- Outer skin of a laboratory keypad: it seals the face, shows where the keys are, and passes a finger's push to the switches beneath.
- Datum: middle of the face, x to the right, y up.
- Shell: recess of 208 × 105 mm, 1.5 mm deep, with a flat floor for glue. The floor is relieved for 4.5 mm round each key.
- Switches: plungers end 0.5 mm above the recess's floor and take 1.6 N.
- Keys: five at y = 6 mm, 19.4 mm apart about x = −37.5 mm; four at y = −35 mm in the same columns, without the second; twelve in 3 × 4, 17.6 × 15.5 mm apart, top middle one at (58, 31.5).
- Display: 93 × 14.5 mm visible, middle at (−37.5, 32.5), behind a glued pane.
- Wet gloves, solvent wipes. 300 a year.

Separate keycaps would leave 21 gaps for solvent. A single PET film has none, and PET stands wiping with alcohols.

The film is 0.26 mm thick. Thin film matters because its stiffness rises with the cube of thickness, and the finger has to bend it as well as close the switch. With the relief round each key, the film should add about 3 N to the switch's 1.6 N; this is an estimate, to be tested.

Each key is embossed 0.6 mm high over a warm tool, with 45° flanks that form without tearing. The hollow below leaves 0.1 mm over the plunger, so no switch is held down at rest. The five keys in the row under the display are 12 mm rounds, the others 13.5 × 9.5 mm ovals, so a gloved finger can tell them apart.

The sheet is trimmed to 207.2 × 104.2 mm, 0.4 mm inside the recess all round. The display's window is routed last, to sit true to the keys.

CAD program (CadQuery, mm):

```python
"""Key overlay."""

from math import radians, tan
import cadquery as cq

PAD_W = 213
PAD_H = 110
PAD_WALL = 2.5
OVERLAY_T = 0.26
PILLOW_H = 0.6
WINDOW_AT, WINDOW = (-37.5, 32.5), (93, 14.5)
SOFT_PITCH, SOFT_V, SOFT_D, COMMAND_V, KEY_SIZE = 19.4, 6, 12, -35, (13.5, 9.5)
NUMBER_AT, NUMBER_PITCH = (58, 31.5), (17.6, 15.5)
SOFT_KEYS = [(WINDOW_AT[0] + k * SOFT_PITCH, SOFT_V) for k in range(-2, 3)]
OVAL_KEYS = [(WINDOW_AT[0] + k * SOFT_PITCH, COMMAND_V) for k in (-2, 0, 1, 2)] + [(NUMBER_AT[0] + i * NUMBER_PITCH[0], NUMBER_AT[1] - k * NUMBER_PITCH[1]) for k in range(4) for i in (-1, 0, 1)]


def key_shapes(z, more):
    return (
        cq.Workplane("XY", origin=(0, 0, z))
        .pushPoints(SOFT_KEYS)
        .circle(SOFT_D / 2 + more)
        .pushPoints(OVAL_KEYS)
        .slot2D(KEY_SIZE[0] + 2 * more, KEY_SIZE[1] + 2 * more)
    )


OVERLAY = (PAD_W - 2 * PAD_WALL - 0.8, PAD_H - 2 * PAD_WALL - 0.8)
OVERLAY_INSET = OVERLAY_T * tan(radians(22.5))


def pillows(z, less=0):
    """The embossed keys, rising from z."""
    return key_shapes(z, -less).extrude(PILLOW_H, taper=45)


window = (
    cq.Workplane("XY")
    .center(*WINDOW_AT)
    .rect(*WINDOW)
    .extrude(OVERLAY_T)
    .edges("|Z")
    .fillet(1.2)
)

overlay = (
    cq.Workplane("XY")
    .rect(*OVERLAY)
    .extrude(OVERLAY_T)
    .cut(window)
    .union(pillows(OVERLAY_T))
    .cut(pillows(0, OVERLAY_INSET))
)

result = overlay
```
